Please design the last gear of a steering servo, with its shaft. Millimetres from the lower bearing's lower face.

It is driven by a steel pinion at 11.1 centres: module 0.6, 10 teeth, 25°, shift +0.3, toothed from z1.7 to 7.0, under a Ø15.4 wheel up to z9.2. It turns 2.7 times slower, 94° each way, and takes knocks of 2.0 N m.

Bearings are 6x10x2.5. The lower one's outer ring sits in this gear, z0–2.5, and its inner ring on a fixed post. The upper one's inner ring slides on the shaft, z9.9–12.4.

The steering arm needs a 25-tooth spline, 5.9 across, z13.8–17.8, and an M3 thread. A nylon hexagon, 4.9 across flats with ribs to 5.1, sits at z2.8–4.1. A 2x6 hardened dowel stands at radius 5.8 up to z9.6, opposite the pinion at neutral, on a corner line of the hexagon.

Housing: Ø15 free below z1.4, Ø17.2 above, up to the dowel's stops at z6.9. Yearly: 100,000.

The ratio and centres fix 27 teeth of module 0.6 with a shift of -0.3. The face is 4.8 mm, inside the pinion's length. At the knock the teeth carry 2.0 / 0.0081 = 247 N, and their roots 247 / (4.8 x 0.6 x 0.3) = 286 MPa. That is just under the yield of hard-drawn brass, about 310. I accept flanks that bed in, because C360 turns, broaches, taps and hobs quickly.

The lower bearing presses into a 9.99 mm seat in a 14 mm hub, which leaves 2 mm of wall and clears the housing. The upper journal is 5.99 mm, so the inner ring slides.

A hexagonal socket of 5.0 mm lies above the bearing, with drilled room beyond it for the broach's chips. The spline's broaches run out into a 5.2 mm neck. The M3 thread is 7 mm deep.

The dowel's hole is 1.98 mm for a press and lies behind a tooth that never meets the pinion.

The part in FreeCAD (millimetres):

```python
"""Output gear. Its underside, level with the lower bearing's lower face, is z = 0; constants ending in _z are heights in the servo, where that face is at 26.2."""

import math
import FreeCAD as App
import Part
from FreeCAD import Vector


class Teeth:
    def __init__(self, module, count, shift, trim, backlash):
        self.module = module
        self.count = count
        self.shift = shift
        self.trim = trim
        self.backlash = backlash


pressure_angle = 25  # for strong roots
output_teeth = Teeth(0.6, 27, -0.3, 0.07, 0.015)
output_face = 4.8
output_wheel_z = 28.0
edge_break, lead_in = 0.1, 0.3
bearing_bore, bearing_d, bearing_w = 6.0, 10.0, 2.5
relief_d = 8.6
relief_h = 0.3
lower_bearing_z, upper_bearing_z, output_float = 26.2, 36.1, 0.1
journal_d, gear_seat_d = bearing_bore - 0.01, bearing_d - 0.01  # in brass
hub_d, collar_d, neck_d = 14.0, 6.5, 5.2
spline_d, spline_root_d, spline_count, spline_l, spline_z = 5.9, 5.3, 25, 4.0, 44.0  # 25T servo spline, a V serration
spline_chamfer = 0.35
spline_land = 0.07  # at tips and roots
arm_thread, arm_thread_l, arm_drill_d, arm_drill_l = 3.0, 7.0, 2.5, 8.5  # M3 for the arm's screw
stop_r = 5.8
stop_hole_d = 1.98
stop_hole_l = 3.5
key_af = 5.0
socket_h, socket_drill_d, socket_drill_l = 1.6, 5.1, 2.1  # with room for the broach's chips


def slope(degrees):
    return math.tan(math.radians(degrees))


def polygon(points):
    """A flat face from its corners."""
    return Part.Face(Part.makePolygon([*points, points[0]]))


def turned(profile):
    """A solid of revolution about z from its (radius, z) corners."""
    face = polygon([Vector(r, 0, z) for r, z in profile])
    return face.revolve(Vector(0, 0, 0), Vector(0, 0, 1), 360)


def tip_d(teeth):
    return teeth.module * (teeth.count + 2 + 2 * teeth.shift) - 2 * teeth.trim


def tooth_outline(teeth):
    """Involute teeth, one of them on +x. They reach just past the blank, whose rim forms the tips."""
    angle, pitch = math.radians(pressure_angle), 2 * math.pi / teeth.count
    pitch_r = teeth.module * teeth.count / 2
    base_r, root_r, out_r = pitch_r * math.cos(angle), pitch_r - teeth.module * (1.25 - teeth.shift), tip_d(teeth) / 2 + 0.01
    thickness = teeth.module * (math.pi / 2 + 2 * teeth.shift * math.tan(angle)) - teeth.backlash
    start_r = max(base_r, root_r)

    def half(r):
        roll = math.acos(min(base_r / r, 1))
        return thickness / (2 * pitch_r) + math.tan(angle) - angle - math.tan(roll) + roll

    def at(r, turn):
        return Vector(r * math.cos(turn), r * math.sin(turn), 0)

    flank = [start_r + (out_r - start_r) * (i / 4) ** 1.5 for i in range(5)]
    edges = []
    for k in range(teeth.count):
        turn, foot, tip = k * pitch, half(start_r), half(out_r)
        for side in (-1, 1):
            curve = Part.BSplineCurve()
            curve.interpolate([at(r, turn + side * half(r)) for r in flank])
            edges.append(curve.toShape())
            if root_r < start_r:
                edges.append(Part.LineSegment(at(root_r, turn + side * foot), at(start_r, turn + side * foot)).toShape())
        edges.append(Part.Arc(at(out_r, turn - tip), at(out_r, turn), at(out_r, turn + tip)).toShape())
        edges.append(Part.Arc(at(root_r, turn + foot), at(root_r, turn + pitch / 2), at(root_r, turn + pitch - foot)).toShape())
    return Part.Face(Part.Wire(Part.sortEdges(edges)[0]))


def rim(d, z0, z1, low=edge_break, high=edge_break):
    """Corners of an outside diameter from z0 up to z1, with its chamfers."""
    r = d / 2
    return [*([(r - low, z0)] if low else []), (r, z0 + low), (r, z1 - high), *([(r - high, z1)] if high else [])]


def bore(d, z1, z0, high=edge_break, low=edge_break):
    """Corners of a bore from z1 down to z0, with its chamfers."""
    r = d / 2
    return [*([(r + high, z1)] if high else []), (r, z1 - high), (r, z0 + low), *([(r + low, z0)] if low else [])]


output_h = spline_z - lower_bearing_z
hub_h = output_wheel_z - lower_bearing_z
wheel_top = hub_h + output_face
collar_top = upper_bearing_z - output_float - lower_bearing_z
journal_top = upper_bearing_z + bearing_w - lower_bearing_z
neck_top = output_h - spline_l
recess_h = bearing_w + relief_h


def spline_corners():
    """The serration, anticlockwise from the tooth on +x."""
    pitch, tip, root = 2 * math.pi / spline_count, spline_land / spline_d, spline_land / spline_root_d
    tooth = [(spline_d, -tip), (spline_d, tip), (spline_root_d, pitch / 2 - root), (spline_root_d, pitch / 2 + root)]
    return [Vector(d / 2 * math.cos(k * pitch + turn), d / 2 * math.sin(k * pitch + turn), neck_top) for k in range(spline_count) for d, turn in tooth]


drilled = recess_h + socket_drill_l
# the blank reaches 0.05 past the serration, on the same chamfer cone
gear = turned([*rim(hub_d, 0, hub_h, lead_in, 0), *rim(tip_d(output_teeth), hub_h, wheel_top, lead_in / 2, lead_in / 2),
               *rim(collar_d, wheel_top, collar_top, 0, 0), *rim(journal_d, collar_top, journal_top, 0, lead_in),
               *rim(neck_d, journal_top, neck_top, 0, 0), *rim(spline_d + 0.1, neck_top, output_h, 0, spline_chamfer + 0.05),
               *bore(arm_thread, output_h, output_h - arm_thread_l, edge_break, 0),
               *bore(arm_drill_d, output_h - arm_thread_l, output_h - arm_drill_l, 0, 0),
               (0, output_h - arm_drill_l - arm_drill_d / 2 * slope(20)), (0, drilled + socket_drill_d / 2 * slope(20)),
               *bore(socket_drill_d, drilled, recess_h, 0, 0), *bore(relief_d, recess_h, bearing_w, 0, 0), *bore(gear_seat_d, bearing_w, 0, 0, lead_in)])
gear = gear.rotated(Vector(0, 0, 0), Vector(0, 0, 1), 180)  # puts the seam in a tooth gap
gear = gear.common(tooth_outline(output_teeth).extrude(Vector(0, 0, output_h)))

serration = polygon(spline_corners()).extrude(Vector(0, 0, spline_l))
gear = gear.cut(Part.makeCylinder(collar_d / 2, spline_l, Vector(0, 0, neck_top)).cut(serration))

# socket for the nylon hexagon
key_r = key_af / 2 / math.cos(math.pi / 6)
hexagon = polygon([Vector(key_r * math.cos(k * math.pi / 3), key_r * math.sin(k * math.pi / 3), recess_h) for k in range(6)])
gear = gear.cut(hexagon.extrude(Vector(0, 0, socket_h)))

# hole for the stop pin, behind a tooth that never meshes
end = wheel_top - stop_hole_l
stop_hole = turned([(0, wheel_top), *bore(stop_hole_d, wheel_top, end, low=0), (0, end - stop_hole_d / 2 * slope(31))])
gear = gear.cut(stop_hole.translated(Vector(stop_r, 0, 0)))

result = gear.removeSplitter()
Part.show(result)
```
